- Water port on the side of a pump's barrel: it joins a screwed hose elbow to the start of a copper cooling coil.
- Barrel: stainless, 114.3 mm in diameter. The port's axis points straight out from it.
- Coil: copper tube 8 mm outside, arriving square to both the port and the barrel's axis. Its centre is 6.5 mm above the barrel, and it ends 4 mm from the port's axis.
- The coil's next turn passes beside the boss, its edge as little as 9.8 mm from the port's axis.
- Elbow: G1/8 stud, 6.5 mm long, sealed by a flat ring 14 mm outside and 1 mm thick. It must not block the tube.
- Water at up to 6 bar, plus the pull of a spanner on the elbow.
- Two per pump, 400 a year.

Two passages have to meet at a right angle in a small block that also sits tight on a round barrel. I turn it from CW617N brass, which cuts clean threads and takes silver braze to copper and stainless steel.

- **Diameter 18 mm.** It leaves 0.8 mm to the passing turn and 4.1 mm of wall round the thread. The flat top carries the whole 14 mm sealing ring.
- **Height 20 mm.** The tube's hole reaches 10.55 mm above the barrel and the thread starts at 11 mm. The stud goes in 5.5 mm, so its end stays about 4 mm above the tube's hole.
- **Side hole 8.1 mm.** It takes 5 mm of tube with 0.05 mm all round for the braze.
- **Foot.** It is milled hollow to a radius of 57.2 mm, so the braze gap is an even 0.05 mm. On a flat foot the gap would open to 0.7 mm at two edges.

The model, in build123d:

```python
"""Water boss."""

from build123d import *

EDGE = 0.5
BARREL_D = 114.3
BARREL_R = BARREL_D / 2
COIL_D = 8
BOSS_D = 18
BOSS_L = 20
BOSS_HOLE = 6.5
GAS = 9.73
GAS_DRILL = 8.8
GAS_TAP = 9
BRAZE, SADDLE = 0.05, 0.8  # gap and depth of the bosses' hollowed feet


def rod(d, z0, z1, mode=Mode.ADD):
    with Locations((0, 0, (z0 + z1) / 2)):
        Cylinder(d / 2, abs(z1 - z0), mode=mode)


def bore(d, z0, z1):
    rod(d, z0, z1, Mode.SUBTRACT)


def drilled(d, length):
    bore(d, 0, length)
    Cone(0, d / 2, 0.3 * d, align=(Align.CENTER, Align.CENTER, Align.MAX), mode=Mode.SUBTRACT)


def rims(builder, d):
    return builder.edges().filter_by(GeomType.CIRCLE).filter_by(lambda e: abs(e.radius - d / 2) < 1e-4).sort_by(Axis.Z)


AHEAD = Rot(Y=90)

with BuildPart() as part:
    rod(BOSS_D, -SADDLE, BOSS_L)
    chamfer(rims(part, BOSS_D)[-1], EDGE)
    with Locations(Pos(Z=-BARREL_R) * Rot(X=90)):
        bore(BARREL_D + 2 * BRAZE, -BOSS_D, BOSS_D)
    bore(GAS, BOSS_L - GAS_TAP, BOSS_L)
    for place, d in ((Pos(Z=BOSS_HOLE - 1), GAS_DRILL), (Pos(Z=BOSS_HOLE) * AHEAD, COIL_D + 0.1)):
        with Locations(place):
            drilled(d, BOSS_L)

result = part.part
```
